- Cushions the thigh against the side wing of a socket's upper cuff and the cable reel at its end.
- Surface to cover, starting at a flex line near the front: a curve of R41 through about 44°, then 48 mm of flat.
- The hard parts are 48 mm high at the flex line and 50 mm at the far end, where their corners are R10. The far end slopes down by 6°.
- At the flex line the wing swings by 30° in all, 20° of it toward the limb, on a pin 3 mm outside the surface to cover. The front piece's own pad stops about 1 mm before the line.
- Pressure: the cable's 86 N turn by about 42° along the wing and press it on the limb with some 60 N.
- It covers four screw heads, which reach up to 45.5 mm along the flat, and comes off for washing.
- Worn all day over a gel liner, in sweat.
- 40 a year.

A flat sheet forced into a curve of R41 would pull itself off its tape, so the closed-cell foam is cut out and then shaped warm over a form. It keeps the curve and runs on straight for 46 mm under the reel, ending 2 mm short of the hard edge.

The pressure is low: 60 N on roughly 4,200 mm² is 14 kPa. So 6 mm of foam is enough. What could hurt are the edges. The pad therefore stands out above and below, by 8.5 and 7 mm near the front and by 6.5 and 5 mm at the far end, where its corners grow to R13.

Toward the front it bridges the soft flex band and stops half a millimetre before the line. With the neighbouring pad that leaves a gap of about 1.5 mm at the hard parts. Cut square, the edge would leave only 0.8 mm at the limb: the two pads would touch once the wing has swung in by about 6°, and at 20° they would overlap by 2 mm, where they could nip the liner. So this edge is bevelled: 4 mm off on the limb's side, running out to nothing at the back. That opens the gap at the limb to some 3.3 mm, of which about 0.7 mm is left at 20°. A bevel of 3 mm would leave less than 0.2 mm, and foam isn't cut that closely. At the back 0.3 mm is left, but there a touch of foam on foam does no harm.

Hook and loop holds it, and the screws lie behind. One head, the upper one near the far end, sets the length of the straight run: it reaches 45.5 mm along the flat and would show by 1.5 mm past a run of 44 mm, so the run is 46 mm.

CAD program (build123d, mm):

```python
"""Upper left pad.

The origin is the middle of the cuff's outer face, in front of the limb, not the flex line.
y points outward and z up the limb; the pad lies toward -x.
"""

import functools
import math
from types import SimpleNamespace as Sizes
from build123d import *

FRONT_STAY_Y = 27
FRONT_STAY_THIN = 6.5
FRONT_BEND_Z, FRONT_BENDS, FRONT_BEND_SPAN = 81, (5.5, 8.2), 116
THICK = 13
GAP_ANGLE = 10
FLAT_LEAD = 3
CUFF_PAD_T = 6
CUFF_PAD_BEVEL = 4  # off the front edge on the limb's side, so that the pads stay apart as the wing swings in
UPPER = Sizes(along=58, high=24, half=22.5, sag=1.8, band=8, seam=(63, -25), droop=4, angle=52, skew=6,
              inner=24, outer=21, highs=(24, 25), corner=10, knob=-3, pad=(8.5, 7), boss=None, groove=None,
              screws=[(x, s * y) for x, y in ((-18.5, 18.5), (13.5, 17.5)) for s in (1, -1)], heights=(-10, 25),
              wound=[(1, 0)], anchors=[], stay=FRONT_STAY_THIN, sunk=0, back=14.5, pin=-11, tenon=(7, 0),
              springs=[(4.2, -6.6), (3.2, -0.8)], keeper_screw=6, hollow=7.6, rib=1.6)
KEEP = Mode.INTERSECT
FAR = 300
RIGHT = 1


def sin(degrees):
    return math.sin(math.radians(degrees))


def cos(degrees):
    return math.cos(math.radians(degrees))


def outline(corners, plane=Plane.XY):
    """A polygon through (x, y) or (x, y, radius)."""
    with BuildSketch(plane) as sketch:
        Polygon(*[corner[:2] for corner in corners], align=None)
        for x, y, radius in (corner for corner in corners if len(corner) > 2 and corner[2]):
            fillet(sketch.vertices().sort_by_distance((x, y, 0))[0], radius)
    return sketch.sketch


def through(sketch, mode):
    extrude(sketch, FAR, both=True, mode=mode)


def corner_edges(sheet, thickness):
    return sheet.edges().filter_by(GeomType.LINE).filter_by(lambda edge: abs(edge.length - thickness) < 0.1 * thickness)


def pad_section(centre, radius, thickness, start, end, run=0, bevel=0):
    """A curved sheet seen along the limb, from one angle off y to another, with a straight run at its end.

    The bevel shortens its inner face at the start."""
    inner_start = start + math.degrees(bevel / (radius - thickness))
    def at(r, angle, on=0):
        return centre[0] + r * sin(angle) + on * cos(angle), centre[1] + r * cos(angle) - on * sin(angle)

    with BuildSketch() as section:
        with BuildLine():
            for r, first in ((radius, start), (radius - thickness, inner_start)):
                ThreePointArc(at(r, first), at(r, (first + end) / 2), at(r, end))
                if run:
                    Line(at(r, end), at(r, end, run))
            Line(at(radius, start), at(radius - thickness, inner_start))
            Line(at(radius, end, run), at(radius - thickness, end, run))
        make_face()
    return section.sketch


FIRST_BEND = Pos(0, FRONT_STAY_Y, FRONT_BEND_Z) * Rot(-FRONT_BENDS[0], 0, 0)  # on the outer face
SECOND_BEND = FIRST_BEND * Pos(0, 0, FRONT_BEND_SPAN) * Rot(-FRONT_BENDS[1], 0, 0)
UPPER.on_stay = SECOND_BEND * Pos(0, 0, UPPER.along)


def hinge_place(cuff, side):
    """The middle of a flex band at the cuff's face: x across the gap toward the wing, z outward."""
    across, out = Vector(side * cos(GAP_ANGLE), -sin(GAP_ANGLE)), Vector(side * sin(GAP_ANGLE), cos(GAP_ANGLE))
    return Plane(Vector(side * cuff.half, -cuff.sag) + across * cuff.band / 2, across, out).location


def block_place(cuff, side):
    """The dial at the face of its block: x toward the block's end."""
    along, out = Vector(side * cos(cuff.angle), -sin(cuff.angle)), Vector(side * sin(cuff.angle), cos(cuff.angle))
    along = along * cos(cuff.skew) - Vector(0, 0, sin(cuff.skew))
    return Plane(Vector(side * cuff.seam[0], cuff.seam[1], -cuff.droop) + along * cuff.inner, along, out).location


def spot(place, x=0, y=0, z=0):
    return (place * Pos(x, y, z)).position


def wing_arc(cuff, depth):
    """Centre, radius and starting angle of a right wing's curve at this depth; it runs into the flat of the block."""
    along, out = Vector(cos(cuff.angle), -sin(cuff.angle)), Vector(sin(cuff.angle), cos(cuff.angle))
    start = spot(hinge_place(cuff, RIGHT), cuff.band / 2, 0, -depth)
    end = Vector(cuff.seam) - along * FLAT_LEAD - out * depth
    radius = (start - end).length ** 2 / (2 * (end - start).dot(out))
    centre = end - out * radius
    return centre, radius, math.degrees(math.atan2(start.X - centre.X, start.Y - centre.Y))


def wedge(near, far, out):
    """All that lies between an upper and a lower edge, each through two points, seen along out."""
    plane = Plane(near[0], (out.Y, -out.X, 0), out)
    flat = [[plane.to_local_coords(point) for point in pair] for pair in zip(near, far)]
    return outline([(p.X, p.Y) for (a, b), steps in zip(flat, ((-0.4, 1.4), (1.4, -0.4))) for p in (a + (b - a) * step for step in steps)],
                   plane)


def wing_pad_roll(cuff):
    centre, radius, start = wing_arc(cuff, THICK)
    start -= math.degrees((cuff.band / 2 - 0.5) / radius)
    run = FLAT_LEAD + cuff.inner + cuff.outer - 2  # covers the last screw head
    return (centre.X, centre.Y), radius, CUFF_PAD_T, start, cuff.angle, run


def wing_pad(cuff):
    hinge, dial = hinge_place(cuff, RIGHT), block_place(cuff, RIGHT)
    upright = -1  # y of a right wing's hinge and block points down the limb
    root = [spot(hinge, 0, upright * s * (cuff.high + over), -THICK) for s, over in zip((1, -1), cuff.pad)]
    tip = [spot(dial, cuff.outer, upright * s * (cuff.highs[1] + over - 2), -THICK) for s, over in zip((1, -1), cuff.pad)]
    with BuildPart() as pad:
        extrude(pad_section(*wing_pad_roll(cuff), CUFF_PAD_BEVEL), 3 * cuff.high, both=True)
        through(wedge(root, tip, Vector(sin(cuff.angle - 15), cos(cuff.angle - 15))), KEEP)
        fillet(corner_edges(pad, CUFF_PAD_T).sort_by(Axis.X)[-2:], cuff.corner + 3)
    return pad.part


@functools.cache
def make_upper_right_pad():
    return wing_pad(UPPER)


piece = make_upper_right_pad()

with BuildPart() as other:
    add(mirror(piece, Plane.YZ, mode=Mode.PRIVATE))

result = other.part
```
